- Needed: 120 a year, two per robot. One goes under a battery switch, the other under a charging socket.
- Both fittings sit behind an outdoor robot's front panel, which is 1.9 mm aluminium sheet. Rain and spray must not pass into the electronics bay.
- Datum: the centre of a 38 mm hole in the panel, through which a 36 mm neck reaches outside.
- The fitting's flat foot is 68 × 50 mm with 6 mm corners, centred on the hole.
- Two M4 screws come from outside through 4.5 mm holes, 27 mm to each side of the centre, and pull the foot towards the panel.
- The gap between foot and panel is 0.8 mm when tightened.

Water can enter at three holes: the large one and the two for the screws. One flat gasket surrounds all of them. It is EPDM for the weather, laser-cut from 1 mm sheet, and where the gap is 0.8 mm it is squeezed by a fifth.

The outline follows the fitting's foot, 68 × 50 mm with 6 mm corners, so nothing hangs out and the whole foot bears on rubber. The middle hole is 38 mm, like the panel's, and clears the neck by 1 mm all round. The screw holes are 4.5 mm.

The narrowest lands are what count. There are 6 mm above and below the large hole, 5.75 mm between it and each screw hole, and 4.75 mm outside the screws. The shape is symmetrical, so it can't be fitted the wrong way round, and both fittings share it.

Two screws don't hold the 0.8 mm gap all round. To squeeze solid EPDM by a fifth takes at least 0.7 MPa, or 1.5 kN over the gasket's 2200 mm². Taken as a strip 50 mm wide, held at screws 54 mm apart, the panel would bow about 1.6 mm under that, against a squeeze of 0.2 mm. So the rubber is pressed well near the screws but hardly at all above and below the large hole, and the gasket alone doesn't keep rain out there. It is therefore fitted with an unbroken 1 mm bead of non-setting sealant on each face, on a 44 mm circle round the large hole. That line lies 3 mm from the hole and from the gasket's upper and lower edges, and 2.75 mm from the screw holes. The rubber stops pushing once the panel has bowed out by 0.2 mm, and beads 1 mm high fill so small an opening. The sealant stays soft, so a fitting can be taken off again; both beads are then laid afresh.

The part in build123d (millimetres):

```python
"""Power gasket."""

from build123d import *

CLEARANCE = {3: 3.4, 4: 4.5, 5: 5.5, 6: 6.6, 8: 9, 10: 11}
POWER_SCREW_Y = 27
POWER_FLANGE, POWER_HOLE = (2 * POWER_SCREW_Y + 14, 50), 38
WASHER_T = 1


def slab(length, width, low, high, radius=0.0, x=0.0, y=0.0, mode=Mode.ADD, plane=Plane.XY):
    with BuildSketch(plane.offset(low)) as outline:
        with Locations((x, y)):
            RectangleRounded(length, width, radius) if radius else Rectangle(length, width)
    extrude(outline.sketch, high - low, mode=mode)


# Behind the front panel, under the isolator and the charging socket.
# Fitted with an unbroken 1 mm bead of non-setting sealant on each face, on a 44 mm circle round the large hole
with BuildPart() as gasket:
    slab(*POWER_FLANGE, 0, WASHER_T, 6)
    Hole(POWER_HOLE / 2)
    with GridLocations(2 * POWER_SCREW_Y, 0, 2, 1):
        Hole(CLEARANCE[4] / 2)

result = gasket.part
```
